- The rear hood of a spraying drone. It keeps rain and spray off the power distribution, while the battery drops in and out through it.
- Datum: the aircraft's middle at arm height; the tail points to -y, z is up.
- The frame rails' outer faces are at x = ±197.9. On each, over a 1.5 mm gasket, are M4 threads at y = -180, z = ±16.
- The tank reaches back to y = -126.
- The battery fills x = ±115, y = -92 to -256, up to z = 145, with 5 mm keys on its flanks at y = -175. A nose overhangs to y = -304, above z = 92; its plug below is 72 mm wide. The plug's socket fills x = ±41, y = -271 to -303, up to z = 88.
- The power distribution under the hood is potted, with sealed plugs on its leads. The battery's socket is open on top, and has drains.
- Arms leave the corners (±182, -275) at 45°, at z = 0, inside locking sleeves 73 mm across. They swing sideways to fold.
- A 15.9 mm post stands out to the rear at x = 119, z = 0.
- Hosed down, in full sun. 1,200 needed yearly.

This hood is mostly openings: one for the battery on top, and one at each corner for an arm that sweeps sideways. I mould it in ASA, which weathers well, with a 2.5 mm wall that thickens to 3.3 mm on the slopes beside the battery. It draws along its length, so the flanks carry only 0.6° of draft and stay nearly parallel to the rails. A slide forms the battery bay.

The corner openings are arches with rounded feet. Their tops stand at z = 39.5, 3 mm above the sleeves. A slot beside one of them clears the post.

The bay leaves 2 to 3 mm beside the pack behind its keys, 1.4 mm beside the keys and 2 mm behind. A window continues rearward for the plug and its socket, which stands up through it. Round it the roof sinks to a deck about 8 mm under the battery's nose, so the nose covers all but the last 3 mm of the window. Rain that runs off the nose drips into that strip, and a hose reaches in round the pack. The hood alone therefore doesn't keep the power distribution dry, which must stay potted, with sealed plugs on its leads and drains in the battery's socket. The rest of the roof is a domed shoulder on each side, 14 mm wide at the front and about 50 mm at its widest, which sheds water.

Two screws on each side hold it. Their 4.5 mm holes lie across the draw and are drilled.

The model, in CadQuery:

```python
"""Tail."""

import math
import cadquery as cq

TAIL_SEAM = 131
DRAFT = 1
SHUT_OFF = 3
END_HOLDER_X = 119
POST_D = 15.875
COVER_WALL, COVER_HALF, COVER_HEM, COVER_DRAFT = 2.5, 202, -47, 0.6
TAIL_TIP, TAIL_TOP, TAIL_CORNER_R, TAIL_ROOF_R, TAIL_CREST = 326, 128, 72, 1400, 200
DOOR_X = (-151, 158)
DOOR_Y = -242
DOOR_R = 14
TAIL_DOOR_TOP = 39.5
TAIL_SCREWS = 180
COVER_SCREW_Z = (-16, 16)
TAIL_DECK_HALF, TAIL_DECK_Z = 124, 86
BATTERY_HALF = 115
BATTERY_Y = (92, 256)
BATTERY_KEY_Y = 175
POWER_BOARD_Y = 287
CLEARANCE = {3: 3.4, 4: 4.5, 5: 5.5, 6: 6.6, 8: 9}


def tan(degrees):
    return math.tan(math.radians(degrees))


def outline(*corners):
    """A face through corners (x, y) or (x, y, radius)."""
    face = cq.Face.makeFromWires(cq.Wire.makePolygon([cq.Vector(*c[:2]) for c in corners], close=True))
    for x, y, radius in [c for c in corners if c[2:]]:
        corner = min(face.Vertices(), key=lambda v: (v.Center() - cq.Vector(x, y)).Length)
        face = face.fillet2D(radius, [corner])
    return face


def both_sides(corners):
    """Corners on +x, and their mirror images."""
    return [*corners, *((-c[0], *c[1:]) for c in reversed(corners) if c[0])]


def drafted(face, length, draft):
    """Extrudes an upright face from y = 0 toward -y; draft narrows it toward the end."""
    body = cq.Workplane(obj=cq.Solid.extrudeLinear(face, cq.Vector(0, 0, length), draft))
    if body.val().Center().z < 0:
        body = body.mirror("XY")
    return body.rotate((0, 0, 0), (1, 0, 0), 90)


def sharp_edges(body, least=15):
    """The edges at which two faces meet at an angle."""
    faces = body.faces().vals()

    def is_sharp(edge):
        middle = edge.positionAt(0.5)
        pair = [f.normalAt(middle) for f in faces if any(edge.isSame(e) for e in f.Edges())]
        return len(pair) == 2 and math.degrees(pair[0].getAngle(pair[1])) > least

    return body.edges().filter(is_sharp)


def hem_and_seam(seam, past=0):
    """The room that a hood may take: behind its seam and above its hem, which rises toward the tip."""
    return (
        cq.Workplane("YZ", origin=(-250, 0, 0))
        .polyline([
            (past - seam, COVER_HEM - past),
            (-seam - 300, COVER_HEM - past + 300 * tan(SHUT_OFF)),
            (-seam - 300, 200),
            (past - seam, 200),
        ])
        .close()
        .extrude(500)
    )


def hood_plan(seam, tip, corner_r, inset):
    """The hood from above, pointing to -y: flanks that draw in ahead of the doors, round corners and a bowed rear."""
    half, bow, knee = COVER_HALF - inset, 30, DOOR_Y + 10
    door = half + (knee + seam) * tan(COVER_DRAFT)
    corner = door - (tip - bow + knee) * tan(SHUT_OFF)
    flank = [(corner, inset + bow - tip), (door, knee), (half + 20 * tan(COVER_DRAFT), 20 - seam)]
    points = both_sides(flank)
    return (
        cq.Sketch()
        .arc(points[-1], (0, inset - tip), points[0])
        .segment(points[1])
        .segment(points[2])
        .segment(points[3])
        .segment(points[4])
        .close()
        .assemble()
        .vertices(">>Y[1]")
        .fillet(60 - inset)
        .reset()
        .vertices("<Y")
        .fillet(corner_r - inset)
        .reset()
    )


def cut_doors(body, top):
    """Arches over the arm sockets at both corners of a hood, with rounded feet, and the slot for the arm holder's post."""
    half, hem = POST_D / 2 + 1.5, COVER_HEM + 150 * tan(SHUT_OFF)
    r = half - 0.5
    slot = outline((-half, -90, r), (half, -90, r), (half, half, r), (-half, half, r))
    body = body.cut(
        drafted(slot, 345 - 290, DRAFT)
        .rotate((0, 0, 0), (0, 0, 1), 180)
        .translate((END_HOLDER_X, -345, 0))
    )
    room = (
        cq.Workplane("YZ", origin=(-250, 0, 0))
        .polyline([
            (-350, top + 20),
            (DOOR_Y, top + 0.5),
            (DOOR_Y, hem - 1),
            (DOOR_Y + 19, hem - 12),
            (DOOR_Y + 19, -80),
            (-350, -80),
        ])
        .close()
        .extrude(500)
        .edges("|X")
        .filter(lambda e: abs(e.Center().y - DOOR_Y) < 0.01)
        .fillet(DOOR_R)
    )
    for out, jamb in zip((-1, 1), DOOR_X):
        arch = [
            (out * 260, top),
            (jamb, top, DOOR_R),
            (jamb, hem + 3, DOOR_R),
            (jamb - out * 20, hem - 8),
            (jamb - out * 20, -90),
            (out * 260, -90),
        ]
        start = -DOOR_Y - 20
        door = drafted(outline(*arch[::out]), 345 - start, -COVER_DRAFT).translate((0, -start, 0))
        body = body.cut(door.intersect(room))
    return body


def tail_form(inset=0):
    """The tail's outside, pointing to -y; inset gives the room inside."""
    shoulder = [(230 - inset * 1.4, -60), (230 - inset * 1.4, TAIL_TOP - 82), (120 - inset * 1.4, TAIL_TOP + 28)]
    roof = (
        cq.Workplane("XY")
        .sphere(TAIL_ROOF_R - inset)
        .rotate((0, 0, 0), (0, 0, 1), 90)
        .rotate((0, 0, 0), (0, 1, 0), 90)
        .translate((0, TAIL_CREST - TAIL_SEAM, TAIL_TOP - math.sqrt(TAIL_ROOF_R**2 - TAIL_CREST**2)))
    )
    shoulders = drafted(outline(*both_sides(shoulder)), TAIL_TIP + 10 - (TAIL_SEAM - 30), 1.5)
    form = (
        cq.Workplane("XY", origin=(0, 0, COVER_HEM - 10))
        .placeSketch(hood_plan(TAIL_SEAM, TAIL_TIP, TAIL_CORNER_R, inset))
        .extrude(TAIL_TOP + 20 - (COVER_HEM - 10))
        .intersect(roof)
        .intersect(shoulders.translate((0, 30 - TAIL_SEAM, 0)))
    )
    form = (
        sharp_edges(form)
        .filter(lambda e: e.positionAt(0.5).z > 50 and e.positionAt(0.5).y < 10 - TAIL_SEAM)
        .fillet(10 - inset)
        .intersect(hem_and_seam(TAIL_SEAM, 6 * bool(inset)))
    )
    half, floor = TAIL_DECK_HALF + inset, TAIL_DECK_Z - inset
    trough = outline(*both_sides([(half + 4, floor - 4, 10 + inset), (half + 34, floor + 70)]))
    trough = trough.moved(cq.Location((0, -345, 0), (1, 0, 0), 90))
    form = form.cut(cq.Workplane(obj=cq.Solid.extrudeLinear(trough, cq.Vector(0, 240, 240 * tan(1.5)))))
    return (
        sharp_edges(form, 12)
        .filter(lambda e: e.positionAt(0.5).z > 60 and e.positionAt(0.5).y < -TAIL_SEAM - 5)
        .fillet(5 - inset)
    )


def battery_opening():
    """The plan of the bay in the tail's deck, with the window for the battery's plug."""
    side, back = BATTERY_HALF + 3, -BATTERY_Y[1] - 2
    return outline(*both_sides([
        (side + 4, 20 - TAIL_SEAM),
        (side + 3.4, -BATTERY_KEY_Y - 10),
        (side, -BATTERY_KEY_Y - 16),
        (side - 0.8, back, 8),
        (48, back, 4),
        (47, -POWER_BOARD_Y - 20, 5),
    ]))


tail = tail_form().cut(tail_form(COVER_WALL))
bay = cq.Workplane(obj=cq.Solid.extrudeLinear(battery_opening(), cq.Vector(0, 0, 90)))
tail = tail.cut(bay.translate((0, 0, 60)))
tail = cut_doors(tail, TAIL_DOOR_TOP)

cover_holes = (
    cq.Workplane("YZ", origin=(-COVER_HALF - 1, 0, 0))
    .pushPoints([(-TAIL_SCREWS, z) for z in COVER_SCREW_Z])
    .circle(CLEARANCE[4] / 2)
    .extrude(2 * (COVER_HALF + 1))
)

result = tail.cut(cover_holes)
```
